Behind a printer's punching solenoid the head box is open, and this part closes it against fingers while letting out about 3 W of heat; the solenoid may reach 80 °C before its cut-out acts. The box's rear face is 50 mm wide and 94 mm high, with an opening 44 mm wide from 8 to 83 mm above the underside and 16 mm wide from 6 to 89.4 mm, M3 inserts 17 mm to each side of the middle at heights 4 and 88.5 mm, and a cable socket in a side notch at 67 mm that is open to the rear and must be shut in. Everything, screw heads included, has to stay within 4.5 mm of that face because a shaft cover lies behind, and 40 a year are needed.

Heat rules out the plastics that soften first. ASA keeps its shape at 80 °C, and at 40 a year a flat print needs no tool.

The cover has the size of the box's rear face, 50 x 94 mm, so its edge also shuts the socket's notch. It is 2.4 mm thick. With an M3 button head of 1.65 mm on top, that makes 4.05 mm, inside the 4.5 allowed. Four 3.4 mm holes meet the inserts.

Seven slots, each 28 x 3 mm, lie one above another at 8 mm pitch round the middle of the height. Together they open about 570 mm2 for warm air, and a finger does not enter 3 mm. They pass straight through, so the part prints flat without support. The corners have 1.5 mm radii.

The model, in CadQuery:

```python
"""Head cover. Lies flat; y is the height above the box's underside."""

import cadquery as cq

CLEAR = {2.5: 2.9, 3: 3.4, 4: 4.5, 5: 5.5, 6: 6.6}  # clearance holes
LEG_L = 70
PROFILE = 35
FRAME_TOP = LEG_L + PROFILE
STRIP_T = 8
CARRIAGE_Z = (14, 38)
Y_RAIL_Z = FRAME_TOP + STRIP_T
RISER_H = 23
RISER_Z = Y_RAIL_Z + CARRIAGE_Z[1]
X_RAIL_Z = RISER_Z + RISER_H
HEAD_TOP = X_RAIL_Z + CARRIAGE_Z[1]
SHIM_T = 1
BOX_TOP = HEAD_TOP - SHIM_T
BOX_W = 50
BOX_Z = 117
BOX_FLOOR = 8
BOX_ROOF = 11
COVER_T, COVER_SCREW_X, COVER_VENTS = 2.4, 17, (28, 3, 8, 7)
COVER_SCREW_Z = (BOX_Z + BOX_FLOOR / 2, BOX_TOP - BOX_ROOF / 2)


def span(size, middle=0):
    return middle - size / 2, middle + size / 2


COVER_SCREWS = [(x, z) for z in COVER_SCREW_Z for x in span(2 * COVER_SCREW_X)]

height = BOX_TOP - BOX_Z
cover = (
    cq.Workplane("XY")
    .box(BOX_W, height, COVER_T, centered=(True, False, False))
    .edges("|Z")
    .fillet(1.5)
    .faces(">Z")
    .workplane(origin=(0, height / 2, 0))
    .rarray(1, COVER_VENTS[2], 1, COVER_VENTS[3])
    .slot2D(*COVER_VENTS[:2])
    .cutThruAll()
    .faces(">Z")
    .workplane(origin=(0, 0, 0))
    .pushPoints([(x, z - BOX_Z) for x, z in COVER_SCREWS])
    .hole(CLEAR[3])
)

result = cover
```
